- Ends a drone's arm: carries the rotor motor and houses its controller.
- Datum: rotor axis at the arm's centre line; x outward, z up.
- Arm: 50 mm carbon tube, its end at x −283, drilled from below for M5 screws at x −303 and −338. A cable seal 39.3 mm across sits at that end.
- Motor: flat seat at z 34, bedded in flange sealant, four M6 on a 132 mm circle at 45°, spigot 111 mm across and 2 mm deep.
- Controller: board 196 × 60 mm centred at x −177, hung from a lid with M4 screws at x −274, −181, −88, y ±39.5.
- Below the axis: on rear arms an atomizer's round rod, 27 mm across at its top at z −32 and 27.6 mm at z −60; on front arms a lamp's straight 27 mm spigot. Either has an M5 cross bolt at z −48. Grommets for 16 mm (axis) and 32 mm (x −118) holes; a vent at x 40, its membrane bonded inside the floor.
- Peak: 500 N up, 36 N m about the axis.
- Must keep out spray and washing water.
- 12,000 a year.

Housing and structure can be one piece: a bowl under the motor that runs on into a trough for the controller. Die-cast A380 gives thin walls, bosses and the tube socket together, and 12,000 a year pays for the die and its slide.

At the tube's end the moment is 500 × 0.283 = 141 N m. The trough there is 70 mm wide and 66 deep, with 2.2 mm walls and a 4.5 mm rim. Its modulus is about 8,500 mm³, so the stress is near 17 MPa.

The bowl opens to 111.6 mm, which clears the motor's spigot by 0.3 mm all round. The rim widens to 88 mm along the trough, to take lid screws and a gasket.

The tube socket is 75 mm deep and bored to 50.2 mm, which leaves 0.1 mm all round for glue. Two M5 screws enter through a rib below. A socket 28 mm deep under the bowl holds the rod, with flats for its cross bolt. The inside drafts by 1.5 degrees, and powder coats the casting.

CAD program (build123d, mm):

```python
"""Motor base."""

import math
from functools import cache
from build123d import *

DRAFT = 1
CORE_DRAFT = 1.5
PITCH = {3: 0.5, 4: 0.7, 5: 0.8, 6: 1, 8: 1.25, 10: 1, 12: 1.5, 20: 1.5, 30: 1.5}
CLEAR = {3: 3.4, 4: 4.5, 5: 5.5, 6: 6.6, 8: 8.2, 12: 12.4}
LEAD_IN = 0.5
TUBE_SEAT = 50.2
SOCKET_DEPTH = 75
CABLE_BORE = 38
BASE_TOP, BASE_FLOOR, BASE_FLANGE, BASE_WALL = 34, -32, 4.5, 2.2
BASE_END, BASE_HALF, BASE_RIM, BOWL_R, PLATE_R = -283, 35, 44, 58, 75
BASE_KEYS = (BASE_END - 20, BASE_END - 55)
ROD_SOCKET_L, ROD_SOCKET_R, ROD_BOLT_Z = 28, 17, -48
HOSE_HOLE_X = -118
HOSE_HOLE_D = 32
LEAD_HOLE_D = 16
VENT_X = 40
VENT_D = 3.3
LID_SCREWS = [(x, y) for x in (-274, -181, -88) for y in (-39.5, 39.5)]
MOTOR_PCD = 132
ROD_R = 13.5


def tan(degrees):
    return math.tan(math.radians(degrees))


def polar(radius, degrees):
    return radius * math.cos(math.radians(degrees)), radius * math.sin(math.radians(degrees))


def bolt_circle(diameter, count, start=0):
    return [polar(diameter / 2, start + 360 * k / count) for k in range(count)]


def outline(points, plane=Plane.XY):
    """A sketch of one polygon that faces along its plane's normal."""
    turning = sum(a[0] * b[1] - a[1] * b[0] for a, b in zip(points, [*points[1:], points[0]]))
    with BuildSketch(plane) as sketch:
        Polygon(*(points if turning > 0 else points[::-1]), align=None)
    return sketch.sketch


def turned(points, at=(0, 0), mode=Mode.ADD):
    """Revolves (r, z) points about an upright axis."""
    revolve(outline(points, Plane((*at, 0), (1, 0, 0), (0, -1, 0))), Axis((*at, 0), (0, 0, 1)), mode=mode)


def boss(at, radius, start, end, draft=DRAFT, mode=Mode.ADD):
    """An upright cone that has its radius at start and narrows toward end."""
    turned([(0, start), (radius, start), (radius - abs(end - start) * tan(draft), end), (0, end)], at, mode)


def pad(plane, u, v, height, draft=DRAFT, radius=0, mode=Mode.ADD):
    """A drafted rectangle between two values on each axis of a plane."""
    with BuildSketch(plane) as sketch:
        with Locations((sum(u) / 2, sum(v) / 2)):
            Rectangle(abs(u[1] - u[0]), abs(v[1] - v[0]))
        if radius:
            fillet(sketch.vertices(), radius)
    drafted(sketch.sketch, height, draft, mode)


def drafted(sketch, height, draft=DRAFT, mode=Mode.ADD):
    """Extrudes a sketch to either side, narrowing as it goes."""
    for face in sketch.faces():
        extrude(face if height > 0 else -face, abs(height), taper=draft, mode=mode)


def hole(at, along, d, depth, **more):
    return {"at": tuple(Vector(at)), "along": tuple(Vector(along).normalized()), "d": d, "depth": depth, **more}


def tapped(at, along, size, length, depth=None, **more):
    """A metric thread of that length, drilled three pitches deeper."""
    return hole(at, along, round(size - PITCH[size], 1), depth or length + 3 * PITCH[size], tap=size, tap_depth=length, pitch=PITCH[size], **more)


def drill(holes):
    """Cuts drilled holes with their points; threads stand at the major diameter."""
    cuts = []
    for h in holes:
        r, depth, axis = h["d"] / 2, h["depth"], Plane(h["at"], z_dir=h["along"])
        point = r / tan(59)
        mouth = [(h["tap"] / 2, 0), (h["tap"] / 2, h["tap_depth"]), (r, h["tap_depth"])] if "tap" in h else [(r, 0)]
        section = Plane(h["at"], axis.x_dir, -axis.y_dir)
        cuts.append(revolve(outline([(0, 0), *mouth, (r, depth), (0, depth + point)], section), Axis(h["at"], h["along"]), mode=Mode.PRIVATE))
    add(cuts, mode=Mode.SUBTRACT)


def spot(frame, x=0, y=0, z=0):
    """Where a point of a frame lies."""
    return (frame * Pos(x, y, z)).position


def way(frame, x=0, y=0, z=0):
    """Where a direction of a frame points."""
    return (spot(frame, x, y, z) - frame.position).normalized()


def facing(at, z_dir, x_dir=None):
    return Plane(at, x_dir=x_dir, z_dir=z_dir).location


def base_key(x):
    """The seat of a screw under the motor base's socket."""
    return facing((x, 0, BASE_FLOOR + 1 + (BASE_END - x) * tan(DRAFT)), (-tan(DRAFT), 0, -1))


def tube_seat(floor, mouth):
    """Bores the socket for the arm tube, with its lead-in."""
    r, lead = TUBE_SEAT / 2, math.copysign(LEAD_IN, mouth - floor)
    revolve(outline([(floor, 0), (floor, r), (mouth - lead, r), (mouth, r + LEAD_IN), (mouth, 0)]), Axis.X, mode=Mode.SUBTRACT)


def keyhole(radius, half, end, z, blend):
    """The plan of the motor base: a bowl under the motor and a trough toward the arm."""
    with BuildSketch(Plane.XY.offset(z)) as plan:
        Circle(radius)
        Rectangle(-end, 2 * half, align=(Align.MAX, Align.CENTER))
        fillet(plan.vertices().filter_by(lambda v: end < v.X < 0), blend)
        fillet(plan.vertices().group_by(Axis.X)[0], 6)
    return plan.sketch


ROD_TOP = BASE_FLOOR


@cache
def base_room():
    with BuildPart() as room:
        drafted(keyhole(BOWL_R - BASE_WALL, BASE_HALF - BASE_WALL, BASE_END + 4, BASE_TOP, 22), BASE_FLOOR + BASE_WALL - BASE_TOP, CORE_DRAFT)
        fillet(room.edges().group_by(Axis.Z)[0], 2)
    return room.part


@cache
def base_casting():
    under, mouth = BASE_TOP - BASE_FLANGE, BASE_END - SOCKET_DEPTH
    with BuildPart() as base:
        drafted(keyhole(BOWL_R, BASE_HALF, BASE_END - 20, under, 20), BASE_FLOOR - under, CORE_DRAFT)
        fillet(base.edges().group_by(Axis.Z)[0], 4)
        drafted(keyhole(PLATE_R, BASE_RIM, BASE_END - 20, BASE_TOP, 20), -BASE_FLANGE, 3)
        split(bisect_by=Plane.YZ.offset(BASE_END))
        add(base_room(), mode=Mode.SUBTRACT)
        revolve(outline([(BASE_END, 0), (BASE_END, 28.8), (mouth, 27.6), (mouth, 0)]), Axis.X)
        pad(Plane.YZ.offset(BASE_END), (-8, 8), (BASE_FLOOR + 1, -20), -SOCKET_DEPTH)
        bore = [(BASE_END + 9, 0), (BASE_END + 9, CABLE_BORE / 2 - 0.1), (BASE_END - 0.5, CABLE_BORE / 2 + 0.1), (BASE_END - 0.5, 24), (mouth, 24.8), (mouth, 0)]
        revolve(outline(bore), Axis.X, mode=Mode.SUBTRACT)
        # Socket for the atomizer's rod, or for a lamp on the front arms
        lip = BASE_FLOOR - ROD_SOCKET_L
        boss((0, 0), ROD_SOCKET_R + 0.5, BASE_FLOOR, lip)
        pad(Plane.XY.offset(BASE_FLOOR), (-7, 7), (-ROD_SOCKET_R - 2, ROD_SOCKET_R + 2), -ROD_SOCKET_L, 0.55)
        boss((0, 0), ROD_R + 0.1, ROD_TOP, lip, -0.6, Mode.SUBTRACT)
        boss((0, 0), LEAD_HOLE_D / 2, BASE_FLOOR, BASE_FLOOR + BASE_WALL, -3, Mode.SUBTRACT)
        boss((HOSE_HOLE_X, 0), HOSE_HOLE_D / 2, BASE_FLOOR, BASE_FLOOR + BASE_WALL, -3, Mode.SUBTRACT)
    return base.part


ROD_BOLT_SEAT = ROD_SOCKET_R + 2 + (ROD_BOLT_Z + 2 - BASE_FLOOR) * tan(0.55)
BASE_HOLES = [*(hole((x, y, BASE_TOP), (0, 0, -1), CLEAR[6], 6) for x, y in bolt_circle(MOTOR_PCD, 4, 45)),
              *(tapped((x, y, BASE_TOP), (0, 0, -1), 4, 6) for x, y in LID_SCREWS),
              *(tapped(base_key(x).position, way(base_key(x), z=-1), 5, 8) for x in BASE_KEYS),
              *(hole((0, s * ROD_BOLT_SEAT, ROD_BOLT_Z), (0, -s, 0), CLEAR[5], 7) for s in (1, -1)),
              hole((VENT_X, 0, BASE_FLOOR), (0, 0, 1), VENT_D, 4)]

with BuildPart() as base:
    add(base_casting())
    tube_seat(BASE_END, BASE_END - SOCKET_DEPTH)
    drill(BASE_HOLES)

result = base.part
```
